The upper arm of a gesturing robot has a front and a rear member, 32 mm apart, between a shoulder block and an elbow motor. Design the front one. Datum: elbow axis; x outboard, z up, mm.
- Shoulder block: M5 threads at (−6.0, 206.1) and (3.8, 242.8). It leans 15°, and a turning flange ends 9.5 inboard of the line through these holes.
- Elbow motor: 36 wide about x 0, M3 threads at (±8, 43) and (±8, 52).
- A cuff closes the arm below z 38.5.
- Two round pillars of the arm's cover, 8.3 thick, pass through at (3, 89) and (3, 168).
- The cover leaves 23 inboard and 33 outboard.
- Load: the shoulder gives way at 8 N m, about 15 N at the hand.
- The same piece should serve both arms: 160 a year.

Everything it joins lies in one plane, so a flat plate will do. I laser-cut it from 3.04 mm 5052-H32. Aluminium keeps weight off the shoulder motor, and a flat plate can be turned round for the other arm.

The width is 36 mm, the same as the motor. The top follows the block's 15° lean, starts 0.5 mm clear of the turning flange and reaches past both M5 holes. The lower edge stops just above the cuff.

The pillars get 10 mm holes, which leaves about 0.8 mm all round, so the cover never pushes on the plate.

When the shoulder gives way, each plate takes 8 / 0.035 = 229 N along its length, 3 MPa beside a 10 mm hole. Its share of the 15 N bends it over the 150 mm or so between block and motor, which adds about 14 MPa. Both are far below what this sheet can bear.

The model, in build123d:

```python
"""Front arm plate. The front shell's bosses pass through it.

Drawn at the robot's x and z, where the brief's datum lies at x = 181, z = 948, but about y = 0; in the robot its middle is at y = -17.52.
"""

import math
from build123d import *

LEFT, RIGHT = SIDES = (1, -1)
FRONT = -1
UP = (0, 0, 1)
AHEAD = (0, -1, 0)


def paired(*spots):
    """Each spot, then its mirror image across the centre line."""
    return [(s * x, y) for x, y in spots for s in SIDES]


def corners(dx, dy, x=0, y=0):
    """Four spots in a rectangle."""
    return [(x + i * dx / 2, y + j * dy / 2) for j in (-1, 1) for i in (1, -1)]


def polar(radius, angle):
    return radius * math.cos(math.radians(angle)), radius * math.sin(math.radians(angle))


SHEET = 3.04
CLEAR = {3: 3.4, 4: 4.5, 5: 5.5, 6: 6.6, 8: 9}
WALL = 2.5
SHOULDER_X = 163
SHOULDER_Z = 1177
DROOP = 15
CHEEK_BACK = 36
NECK_SEAT = 1215
HUB_TOP = 44
SERVO_W = 32
SERVO_T = 36
ELBOW_EDGE_HOLES = corners(9, 16, 47.5)
CUFF_LOW = 984
ELBOW_X = 181
ELBOW_Z = 948
HUB_BLOCK = (50, SERVO_W, 19)
BLOCK_PITCH = 38
UPPER_SCREWS = ((184, 1037), (184, 1116))
BOSS_WAY = 10


def frame(origin, z_dir=UP, x_dir=None):
    return Plane(origin, x_dir=x_dir, z_dir=z_dir).location


def on_front(spots, y, way):
    return [frame((x, y, z), (0, way, 0), (1, 0, 0)) for x, z in spots]


def shoulder_axis(side):
    c, s = polar(1, DROOP)
    return Vector(side * c, 0, -s)


def shoulder(side, out=0):
    """On the shoulder's axis, so far outside the seam: z outward, x down."""
    axis = shoulder_axis(side)
    return frame(Vector(side * SHOULDER_X, 0, SHOULDER_Z) + axis * out, axis, (side * axis.Z, 0, -abs(axis.X)))


CARTRIDGES = [shoulder(LEFT, -CHEEK_BACK), shoulder(RIGHT, -CHEEK_BACK), frame((0, 0, NECK_SEAT), UP, AHEAD)]


def outline(*points, radius=0):
    with BuildSketch() as shape:
        with BuildLine():
            Polyline(*points, close=True)
        make_face()
        if radius:
            fillet(shape.vertices(), radius)
    return shape.sketch


def drill(places, d, depth=None):
    """Holes in the piece that is being built."""
    with Locations(*places):
        Hole(d / 2, depth)


BLOCK_SCREWS = paired((BLOCK_PITCH / 2, HUB_BLOCK[2] / 2))


def on_hub(x, z):
    """A spot of the left hub block, as seen from the front."""
    spot = (CARTRIDGES[0] * Pos(x, 0, HUB_TOP + z)).position
    return spot.X, spot.Z


PLATE_HUB_SCREWS = [on_hub(*spot) for spot in BLOCK_SCREWS]
PLATE_SERVO_SCREWS = [(ELBOW_X + y, ELBOW_Z + x) for x, y in ELBOW_EDGE_HOLES]


def arm_plate(*holes):
    """From the hub block down to the elbow servo; it lies about y = 0, and turned round it serves the right arm."""
    half, reach, low = SERVO_T / 2, HUB_BLOCK[0] / 2 + 1, CUFF_LOW + WALL + 0.2
    side = outline(on_hub(-reach, 0.5), on_hub(reach, 0.5), (ELBOW_X - half, UPPER_SCREWS[1][1]), (ELBOW_X - half, low), (ELBOW_X + half, low),
                   (ELBOW_X + half, SHOULDER_Z), on_hub(-reach, HUB_BLOCK[2] + 1), radius=4)
    with BuildPart() as plate:
        extrude(Plane.XZ * side, SHEET / 2, both=True)
        for spots, d in ((PLATE_HUB_SCREWS, CLEAR[5]), (PLATE_SERVO_SCREWS, CLEAR[3]), *holes):
            drill(on_front(spots, 0, FRONT), d)
    return plate.part


result = arm_plate((UPPER_SCREWS, BOSS_WAY))
```
